This part does all the sealing in a 2 inch butterfly valve: past the shut disc, between the two body halves and along both stems. It sits in a steel recess 60 mm across, 20 mm between its end lands once the halves are bolted up. Beyond each land, from 52 to 60 mm across, a groove runs 2 mm deeper.

The tube's bore is 47.5 mm and must continue without a step. The disc is a ball of 49.5 mm at its rim. Where the stems leave it, on one axis through the centre, its hubs are parts of the same ball, about 18 mm across. The stems are 12.9 mm and turn through 90 degrees either way.

It sees 10 bar from either side, 15 bar on test, milk fat, hot cleaning fluids and steam at 130 °C. We need 10,000 a year.

Fat rules out EPDM, which swells in it, so I use silicone of 70 Shore A, compression moulded, with side pins for the stem holes. Its life in steam and lye needs testing.

The ring is 59.8 mm outside, just under the recess, so the closing joint can't nip it. Its bore matches the tube at 47.5. The disc then squeezes the 6.15 mm wall by 0.9 mm, or 15%.

It is moulded 21.2 mm between faces, so bolting up to 20 mm squeezes it by 6%. A lip on each end, 23 mm over both, keys into the grooves. Rubber hardly compresses, so behind the lips the outside slopes away and leaves room to bulge.

Round each stem hole stands a hollow pad on a ball of 47.6 mm. The disc's hubs press 0.95 mm into it. The holes are 11.8 mm, 1.1 under the stems, as a second seal.

CAD program (CadQuery, mm):

```python
"""Seat."""

import cadquery as cq
import math

TUBE_ID = 47.5
SEAT_OD, SEAT_H, SEAT_HOLE = 59.8, 10.6, 11.8  # under the recess's size, so that the joint can't nip it
LIP_ID, LIP_OD, LIP_H, SEAT_BACK = 52.4, 56, 11.5, 7  # behind the lip it slopes away, which leaves room to swell
PAD_BALL, PAD_D, PAD_FOOT = 47.6, 17.5, 20.5  # hollow pads on which the disc's hubs seal
DISC_D = 49.5  # 2 larger than the seat's bore as moulded: the shut rim squeezes its wall by 15%


def seat_pads():
    ball, angle = PAD_BALL / 2, math.asin(PAD_D / PAD_BALL)
    pad = (
        cq.Workplane("XY")
        .moveTo(ball, 0)
        .threePointArc(
            (ball * math.cos(angle / 2), ball * math.sin(angle / 2)),
            (ball * math.cos(angle), ball * math.sin(angle)),
        )
        .lineTo(TUBE_ID / 2 + 0.2, PAD_FOOT / 2)
        .lineTo(DISC_D / 2, 0)
        .close()
        .revolve(360, (0, 0, 0), (1, 0, 0))
    )
    return pad.mirror("YZ", union=True)


def seat_ring():
    bore, back = TUBE_ID / 2, SEAT_OD / 2
    section = (
        cq.Sketch()
        .polygon([
            (bore, 0), (back, 0), (back, SEAT_BACK), (LIP_OD / 2, LIP_H),
            (LIP_ID / 2, LIP_H), (LIP_ID / 2, SEAT_H), (bore, SEAT_H), (bore, 0),
        ])
        .vertices(">Y")
        .fillet(0.6)
        .reset()
    )
    ring = (
        cq.Workplane("XZ")
        .placeSketch(section)
        .revolve(360, (0, 0, 0), (0, 1, 0))
        .mirror("XY", union=True)
    )
    return ring.union(seat_pads())


hole = cq.Workplane("YZ").circle(SEAT_HOLE / 2).extrude(SEAT_OD, both=True)
seat = seat_ring().cut(hole)

result = seat
```
